Hospital supplies lie in open bins on a shelf that a robot carries to the picker. This bin fills the strip along one side of a tier. From the tier's centre, the strip runs from 234 mm, where other bins end, out to 428 mm, where the shelf's edge beam begins; lengthwise it is free for 428 mm both ways. The next tier's underside is 278 mm above the floor panel, which supports the bin all over. The picker reaches in from the outer side, where a 55 mm fabric band across the shelf, centred 83 to 116 mm up, holds the goods back. Each bin takes some 20 kg and sees stops of 1.0 m/s². Ten to a shelf make 2,000 a year.

The floor panel bears the weight, so the bin only has to keep the goods together. In a stop 20 kg pushes with just 20 N, and 3 mm corrugated card is stiff enough for that.

It measures 850 x 188 x 258 mm, leaving 6 mm in length and depth and 20 mm in height for the scatter of folded card. The shelf's band alone does not close the outer side: 55 to 89 mm stay open beneath it, and small packs would fall out there. So a lip 100 mm high runs along this side, folded up from the floor and glued to flaps on the ends. It ends 11 to 45 mm above the band's lower edge and below its upper one, so it costs the picker no height. There the end walls start 100 mm high and slope up to full height within about 77 mm, out of the way of the picker's forearm.

One blank folds into floor, back, lip and two ends. Flaps of 40 mm on the ends are glued behind the back and in front of the lip, so the inside stays smooth.

At 2,000 a year the blank is cut on a knife table, which needs no die and lets the size change with the stock.

The part in build123d (millimetres):

```python
"""Side bin."""

import math
from build123d import *

Z = Vector(0, 0, 1)


def sin(degrees):
    return math.sin(math.radians(degrees))


def cos(degrees):
    return math.cos(math.radians(degrees))


BIN_H = 258
BIN_T = 3
BIN_LIP = 100
BIN_SLOPE = 40
BIN_R = 45
BIN_FLAP = 40
SIDE_BIN = (850, 188, BIN_H)


def outline(*corners):
    """A face in XY through corners (x, y) or (x, y, radius)."""
    ends, arcs = [], []
    for before, corner, after in zip((corners[-1], *corners), corners, (*corners[1:], corners[0])):
        p = Vector(*corner[:2])
        u, v = (Vector(*before[:2]) - p).normalized(), (Vector(*after[:2]) - p).normalized()
        radius, half = (corner[2] if len(corner) > 2 else 0), u.get_angle(v) / 2
        a, b = (p + w * radius * cos(half) / sin(half) for w in (u, v))
        ends.append((a, b))
        arcs.append([Edge.make_three_point_arc(a, p + (u + v).normalized() * (radius / sin(half) - radius), b)] if radius else [])
    edges = []
    for arc, (_, b), (a, _) in zip(arcs, ends, (*ends[1:], ends[0])):
        edges += arc + ([Edge.make_line(b, a)] if (a - b).length > 1e-6 else [])
    face = Face(Wire(edges))
    return face if face.normal_at().Z > 0 else -face


def run_of(step):
    """A step is a straight length, or (radius, degrees to the left)."""
    return step[0] * abs(math.radians(step[1])) if isinstance(step, tuple) else step


def walk(steps, start, heading, distance, left=0.0):
    """Point and heading after that distance along the steps, moved to the left of the line."""
    x, y = start
    for step in steps:
        run = min(distance, run_of(step))
        if isinstance(step, tuple):
            radius = math.copysign(step[0], step[1])
            turn = math.degrees(run / radius)
            x, y = x + radius * (sin(heading + turn) - sin(heading)), y - radius * (cos(heading + turn) - cos(heading))
            heading += turn
        else:
            x, y = x + run * cos(heading), y + run * sin(heading)
        distance -= run
    return Vector(x - left * sin(heading), y + left * cos(heading)), heading


def rail(steps, start, heading, left, span=None):
    """The lines and arcs that run beside the steps, between two distances."""
    edges, done = [], 0
    for step in steps:
        a, b = done, done + run_of(step)
        done = b
        if span:
            a, b = max(a, span[0]), min(b, span[1])
        if b - a > 1e-6:
            p, m, q = (walk(steps, start, heading, d, left)[0] for d in (a, (a + b) / 2, b))
            edges.append(Edge.make_three_point_arc(p, m, q) if isinstance(step, tuple) else Edge.make_line(p, q))
    return edges


def closed(one, other):
    """The face between two rails that run the same way."""
    face = Face(Wire([*one, Edge.make_line(one[-1] @ 1, other[-1] @ 1), *reversed(other), Edge.make_line(other[0] @ 0, one[0] @ 0)]))
    return face if face.normal_at().Z > 0 else -face


def strip(steps, start, heading, thickness):
    """The section of a bent sheet that lies to the left of the steps."""
    return closed(rail(steps, start, heading, 0), rail(steps, start, heading, thickness))


def channel(width, height, t, inside=None):
    """A U on y = 0; its inside radius is one thickness unless given."""
    r = t + (inside or t)
    return strip([height - r, (r, 90), width - 2 * r, (r, 90), height - r], (-width / 2, height), -90, t)


def make_bin(width, depth, back_h):
    """A folded card bin with a low lip toward -y; the side walls' flaps are glued behind its back and in front of its lip.

    Its origin is the middle of the outer side's lower edge, 425 from the tier's centre, which lies toward +y.
    """
    t, r = BIN_T, 2 * BIN_T
    middle = Plane.XZ.offset(-depth / 2)
    inner = depth - 2 * (t + 0.2)  # over the lip and the back, between the flaps
    with BuildPart() as card:
        extrude(middle * channel(width, BIN_H, t), inner / 2 - r - t, both=True)
        # The lip is drawn as high as the back; the last step cuts it and its flaps down to BIN_LIP
        extrude(Pos(0, depth / 2) * (Plane.YZ * channel(inner, BIN_H, t)), width / 2 - r - t, both=True)
        flap = Plane.XY.offset(2 * r) * strip([2 * r, (r, 90), BIN_FLAP], (width / 2, depth - 3 * r), 90, t)
        flaps = [flap, flap.mirror(middle)]
        extrude(flaps + [piece.mirror(Plane.YZ) for piece in flaps], BIN_H - 2 * r, dir=Z)
        extrude(Plane.YZ * outline((0, 0), (depth, 0), (depth, back_h), (depth - 4 * r, back_h), (BIN_SLOPE, BIN_H, BIN_R), (r + t, BIN_LIP), (0, BIN_LIP)), width, both=True, mode=Mode.INTERSECT)
    return card.part


result = make_bin(*SIDE_BIN)
```
